Needed: a fixed pivot that feeds spray liquid into a lance which is aimed by hand.

- It screws into an M14 × 1.5 boss, 14 mm deep. The boss's end face is the datum.
- A brass swivel body turns on it: 32 mm wide, bore 14 mm, with its middle 22 mm from the datum. Inside, a ring chamber 17 mm in diameter and 13 mm wide leads to the lance.
- A hand knob with a blind M8 thread, 18 mm deep, must clamp the swivel body at any angle.
- Seals available: O-rings 11.3 × 1.5 mm.
- Flow 2.2 L/min at 20 bar; the system may reach 25 bar.
- A branch may push the lance sideways with 100 N, 141 mm from the pivot's axis.
- Crop chemicals, outdoors.
- 1,800 a year.

Turning from 22 mm hexagon bar leaves the spanner flats as a finished collar. The collar is 6 mm thick, which puts the swivel body's middle at 22 mm. Stainless 303 resists the liquid and machines well.

The journal is 13.94 mm in diameter and 31 mm long, 1 mm shorter than the swivel body. The knob on the M8 end therefore squeezes the body against the collar, and friction holds the aim.

Two grooves, 11.6 mm at the bottom, lie on either side of the ring chamber. They leave a 1.2 mm gap for the 1.5 mm cord, a squeeze of 20 %. A 6 mm bore and a 4 mm cross hole feed the chamber at under 2 m/s.

The whole push passes the relief behind the M14 thread, 11.6 mm outside and 6 mm inside. A 14 N m bending moment gives about 100 MPa there.

CAD program (CadQuery, mm):

```python
"""Swivel spindle."""

import math
import cadquery as cq

BANJO_W = 32
JOURNAL_D = 13.94
SPINDLE_COLLAR = 6


def rod(d, start, end):
    """A cylinder along z between two limits."""
    return cq.Workplane("XY", origin=(0, 0, start)).circle(d / 2).extrude(end - start)


def ring(bore_d, outer_d, start, end):
    """A ring around z between two limits."""
    return cq.Workplane("XY", origin=(0, 0, start)).circle(outer_d / 2).circle(bore_d / 2).extrude(end - start)


O_RING_Z, O_RING_GROOVE = (SPINDLE_COLLAR + 4.5, SPINDLE_COLLAR + BANJO_W - 4.5), (11.6, 2)
JOURNAL_END, BANJO_MID = SPINDLE_COLLAR + BANJO_W - 1, SPINDLE_COLLAR + BANJO_W / 2

journal = rod(JOURNAL_D, SPINDLE_COLLAR, JOURNAL_END).faces(">Z").edges().chamfer(0.6)
spindle = (
    cq.Workplane("XY")
    .polygon(6, 22 / math.cos(math.pi / 6))
    .extrude(SPINDLE_COLLAR)
    .union(rod(14, -11, 0))
    .union(journal)
    .union(rod(8, JOURNAL_END, JOURNAL_END + 14))
)

# seal grooves, thread reliefs
for z in O_RING_Z:
    spindle = spindle.cut(ring(O_RING_GROOVE[0], 20, z - O_RING_GROOVE[1] / 2, z + O_RING_GROOVE[1] / 2))
spindle = spindle.cut(ring(11.6, 20, -2.5, 0)).cut(ring(6.2, 12, JOURNAL_END, JOURNAL_END + 2))

bore = (
    cq.Workplane("XZ")
    .polyline([(0, -11), (3, -11), (3, BANJO_MID + 3), (0, BANJO_MID + 4.1)])
    .close()
    .revolve(360, (0, 0), (0, 1))
)
cross_hole = cq.Workplane("YZ", origin=(0, 0, BANJO_MID)).circle(2).extrude(9, both=True)

result = spindle.cut(bore).cut(cross_hole)
```
